The loudspeaker of a toy robot lies behind a grille in the back of the head, and something has to hold it there.

- Speaker: 36 mm across, about 9 g. Its rim is 2.4 mm wide, with a 0.7 mm soft gasket between rim and seat. The magnet cup, 16 mm across, and the solder terminals face into the head and must stay free.
- Two bosses of the shell stand at 22.5 mm on either side of the speaker's axis, cored for 2.6 × 8 thread-forming screws. Their tips lie 10.8 mm further into the head than the rim's inner face.
- Four lugs of the shell round the rim keep the speaker centred. They reach 0.8 mm further into the head than the rim's inner face, where they leave 36.6 mm between them.
- Assembly is from inside the head, by hand, in one direction.
- The speaker must not rattle when it plays, nor come loose in an 850 mm drop.
- 100,000 a year, from a mould without slides.

Only the rim may be touched, so the clamp is a ring with two ears. The ring is 36.3 mm across at its root, and its bore is about 33.4 mm, which leaves magnet, terminals and leads free. It reaches 11.1 mm from the ears' seat, which squeezes the gasket from 0.7 to 0.4 mm at nominal size. A ring of 10.8 mm would end exactly at the rim, and in about half of all pairs nothing would press on it. The ring's length and the shell's depth from boss tips to gasket seat scatter by about 0.1 mm each, so the squeeze of 0.3 mm stays between 0.1 and 0.5 mm. That the speaker does not rattle at the least squeeze is still to be tested.

The ears are 1.2 mm thick and 6.6 mm wide, with 3 mm holes at ±22.5 mm for the two screws. They lie flat on the boss tips.

It is moulded in ABS. The ring tapers 1 degree inside and out, from about 1.4 mm of wall at the ears to 1 mm at the tip, so it leaves a plain two-plate mould parted at the flat back.

The part in OpenSCAD (millimetres):

```openscad
// Speaker clamp.
//
// The z axis is the speaker's axis: z = 0 lies on the boss tips, and z points to the rim.
// SPEAKER_Y and CLAMP_Y are the distances of the gasket's seat and of the boss tips from the seam between the head's halves, toward its back; the 0.5 in high is the rim's thickness.

$fn = 192;

WALL = 1.2;
CLEAR_D = 3;
SPEAKER_D = 36;
SPEAKER_GASKET = 0.7;
SQUEEZE = 0.3;  // by which the ring presses the gasket together at nominal size
SPEAKER_Y = 22.5;
CLAMP_X = 22.5;
CLAMP_Y = 10.5;
eps = 0.01;

r = SPEAKER_D / 2;
high = SPEAKER_Y - (SPEAKER_GASKET - SQUEEZE) - 0.5 - CLAMP_Y;

// A round post, d across at its foot, that narrows by draft toward its top (and widens, if draft is negative).
// Both ends run on by over along the same slope.
module post(h, d, draft = 1, over = 0) {
    translate([0, 0, -over])
        cylinder(
            h = h + 2 * over,
            r1 = d / 2 + over * tan(draft),
            r2 = d / 2 - (h + over) * tan(draft)
        );
}

module clamp() {
    difference() {
        translate([0, 0, -WALL])
            union() {
                hull()
                    for (x = [-CLAMP_X, CLAMP_X])
                        translate([x, 0, 0])
                            post(WALL, 6.6, 2);
                post(WALL + high, 2 * r + 0.3);
            }
        translate([0, 0, -WALL])
            post(WALL + high, 2 * r - 2.6, -1, eps);
        for (x = [-CLAMP_X, CLAMP_X])
            translate([x, 0, -WALL - eps])
                cylinder(h = WALL + 2 * eps, d = CLEAR_D);
    }
}

clamp();
```
